We need the shaft that carries and turns one driven wheel of a floor scrubbing robot: 40,000 a year, wet with cleaner at the wheel end.

Positions run along the shaft from the gear case's mounting face, plus toward the gears.

- Wheel: middle at −13. Its socket is a hexagon of 8 across flats, with its floor at −13.5. Two snap fingers reach in to 7.16 diameter between −9.3 and −8.9, with a 55° catching face. It should pull off by hand.
- Lip seal for an 8 mm shaft, −6 to −2.
- Bronze bush, bore 6, −1.5 to 2.5.
- Steel gear, bore 5, pressed on, 2.6 to 8.
- Bronze bush, bore 4, 16.5 to 20.5.

The wheel carries 105 N when someone leans on the robot. Torque reaches 0.5 N m, speed 73 rpm. The shaft must stay put lengthwise between the gear and its own shoulder.

Everything sits in a row, so the shaft is turned with diameters that fall, but for one neck, from the wheel to the far end. It then enters seal and bushes from outside. Stainless 303 resists the cleaner and machines well.

With the wheel 13.5 mm outside the first bush's middle and 18 mm between bushes, 105 N gives 1,420 N mm at that bush, or 68 MPa in the 5.96 mm journal. The 3.96 mm end is worse: about 130 MPa at its step, still well below yield.

The gear is pressed on a 5.06 mm knurl up to a shoulder. Gear and seal shoulder enclose the bush with 0.2 mm of end play in all.

Outside, a milled hexagon 3.6 mm long drives the wheel. Behind it a 7.1 mm neck with a 55° shoulder catches the fingers and lets them slide out when pulled. A taper at the tip guides the wheel on. Overall length is 34 mm.

The part in OpenSCAD (millimetres):

```openscad
// Axle.

$fn = 96;

FACE = 3;
PINION_FACE = 4;
LEVEL = 3.5;
OUTPUT_Z = 5;
SEAT_Z = 2.5;
SEAL = [8, 14, 4];
AXLE_BUSH = [6, 10, 4];
END_BUSH = [4, 7, 4];
KNURL_D = 5.06;
GEAR_SHOULDER = SEAT_Z + 0.1;
JOURNAL_PLAY = 0.04;
WHEEL_TRAIN = [150, 75, 5, -45];
// wheels and brushes snap onto an 8 mm hexagon: across flats, its turned corners, its lead-in
HEX_AF = 8;
HEX_R = 4.5;
HEX_TIP = [0.9, 1.1];
WHEEL_Y = 57;
MOUNT_Y = 50.5;
AXLE_IN = 7;
AXLE_HEX = 3.6;
AXLE_NECK = [7.1, 2.3];
SHOULDER_ANGLE = 55;
AXLE_END = MOUNT_Y - WHEEL_Y - AXLE_IN;  // the axle's end, measured as the gear case is
eps = 0.01;

// The lower face of the pinion that drives the wheel of that stage; stage 0 is the output.
function pinion_z(stage) = OUTPUT_Z + stage * LEVEL - (PINION_FACE - FACE) / 2;

function cover_z(train) = pinion_z(len(train) - 1) + PINION_FACE + 0.5;

// The half section [radius, z] of an output shaft from its top to the seal's journal.
function shaft_top(train, seat, play) =
    let (
        top = cover_z(train) + 1,
        end = (END_BUSH[0] - JOURNAL_PLAY) / 2,
        knurl = KNURL_D / 2,
        journal = (seat[0] - play) / 2,
        seal = SEAL[0] / 2,
        gear = OUTPUT_Z + FACE,
        shoulder = SEAT_Z - seat[2] - 2.5 * max(play, 0)
    )
    [
        [end - 0.4, top], [end, top - 0.4],
        [end, gear + 0.3], [knurl, gear - 0.4],
        [knurl, GEAR_SHOULDER], [journal - 0.15, GEAR_SHOULDER],
        [journal, SEAT_Z - 0.3], [journal, shoulder],
        [seal - 0.25, shoulder], [seal, shoulder - 0.6]
    ];

// The lead-in of a hexagon that ends at low, as [radius, z].
function hexagon_end(low) = [[HEX_R, low + HEX_TIP[1]], [HEX_R - HEX_TIP[0], low]];

// The hub's fingers catch in the neck behind the hexagon.
function axle_profile() =
    let (
        back = AXLE_END + AXLE_HEX,
        neck = AXLE_NECK[0] / 2,
        foot = back + (HEX_R - neck) / tan(SHOULDER_ANGLE)
    )
    concat(
        shaft_top(WHEEL_TRAIN, AXLE_BUSH, JOURNAL_PLAY),
        [
            [SEAL[0] / 2, back + AXLE_NECK[1]],
            [neck, back + AXLE_NECK[1]],
            [neck, foot],
            [HEX_R, back]
        ],
        hexagon_end(AXLE_END)
    );

// A round piece from its half section [radius, z].
module turned(points) {
    rotate_extrude()
        polygon(concat(
            [[0, points[0][1]]],
            points,
            [[0, points[len(points) - 1][1]]]
        ));
}

low = AXLE_END;
high = AXLE_END + AXLE_HEX + 1;

difference() {
    turned(axle_profile());
    translate([0, 0, low - eps])
        linear_extrude(height = high - low + eps)
            difference() {
                circle(r = HEX_AF);
                rotate(30)
                    circle(r = HEX_AF / 2 / cos(30), $fn = 6);
            }
}
```
